Please design the door over the memory card slot in a camera drone's belly. The owner opens it with a fingernail, and it must not get lost.

Take x from the centreline, y back from the rotors' centre and z up from the ground, in mm. The belly's floor runs from z 3.3 (outside) to 4.5. Its window is 19 x 24, centred on (0, 10), with corners of 2; below z 3.9 its edge flares 0.6 outward. A notch 6 wide in the middle of its rear edge, out to y 23.9, lets the fingernail in. Inside, a round post 3.3 across stands at (0, -6.5). The card holder's circuit board is screwed to its top at z 8.5 once the door is in; below that the post is free for use, and the board keeps on it what is slipped over it. An aluminium sheet on the floor leaves a gap 7 wide round the post, from y -13.2 to the window, and stops 1 mm short of the window's edge elsewhere, except at the notch, where a gap 12 wide runs back to y 37. The card holder hangs above the window down to z 6.7, and its lid must swing out through the whole opening.

The door sees dust, sun and 45 °C, but no load beyond the owner's finger. Yearly need: 50,000.

It has to snap in, hang on and survive bending, which one piece of EPDM does without hinge or catch. It is compression moulded, parted at the lip; the soft rim strips off the mould.

The outer edge flares with the window, so the door sits flush and can't be pushed through. Behind the floor a lip stands out 0.4 mm all round and then tapers over 0.7 mm to lead the door in. The middle is hollowed to a 1.2 mm skin, so that the rim can flex, and the whole door ends at z 5.55, clear of the card holder.

A strap 5.8 mm wide and 0.7 mm thick runs forward through the gap in the sheet. Its eye is a slot of 3.5 x 7 mm round the post, so the door can slide 3.5 mm away before it hangs, which clears the opening for the holder's lid.

The model, in CadQuery:

```python
"""Card door."""

import math
import cadquery as cq

THIN = 1.2
DRAFT = 0.7
SMALL_BOSS = 3.2
BELLY = 3.3
CARD_AT = (0, 10)
CARD_DOOR = (19, 24)
TETHER_AT, TETHER_WIDTH, TETHER_SLIDE, TETHER_THICK = (0, -6.5), 5.8, 3.5, 0.7  # the post that the strap slides on; the strap's width, slide and thickness


def lean(height, draft=DRAFT):
    return abs(height) * math.tan(math.radians(draft))


def tiers(at, size, radius, *levels, corners=None):
    """A solid through one rounded rectangle at several levels (z, inset): drafts and chamfers."""
    sections = [
        cq.Sketch()
        .rect(size[0] - 2 * inset, size[1] - 2 * inset)
        .vertices(corners)
        .fillet(radius - inset)
        .moved(cq.Location((at[0], at[1], z)))
        for z, inset in levels
    ]
    return cq.Workplane("XY").placeSketch(*sections).loft(ruled=True)


def slab(at, size, radius, z0, z1, inset=0.0, corners=None):
    """A rounded rectangle extruded from z0 to z1, narrowing by its draft on the way."""
    return tiers(at, size, radius, (z0, inset), (z1, inset + lean(z1 - z0)), corners=corners)


CARD_PLAN = (CARD_AT, CARD_DOOR, 2)

lip, end = BELLY + THIN + 0.05, TETHER_AT[1] - TETHER_SLIDE - TETHER_WIDTH / 2
root = CARD_AT[1] - CARD_DOOR[1] / 2 + 0.5

strap = slab(
    (TETHER_AT[0], (end + root) / 2), (TETHER_WIDTH, root - end), 2.8,
    lip, lip + TETHER_THICK, corners="<Y",
)
eye = slab(
    (TETHER_AT[0], TETHER_AT[1] - TETHER_SLIDE / 2),
    (SMALL_BOSS + 0.3, SMALL_BOSS + 0.3 + TETHER_SLIDE), 1.7,
    lip + 1, lip - 0.1,
)
pocket = slab(*CARD_PLAN, lip + 1.1, BELLY + THIN, inset=1.3)

result = (
    tiers(*CARD_PLAN, (BELLY, -0.55), (BELLY + 0.6, 0.02), (lip, 0.02))
    .union(tiers(*CARD_PLAN, (lip, -0.4), (lip + 0.3, -0.4), (lip + 1, 0.3)))
    .union(strap)
    .cut(pocket)
    .cut(eye)
)
```
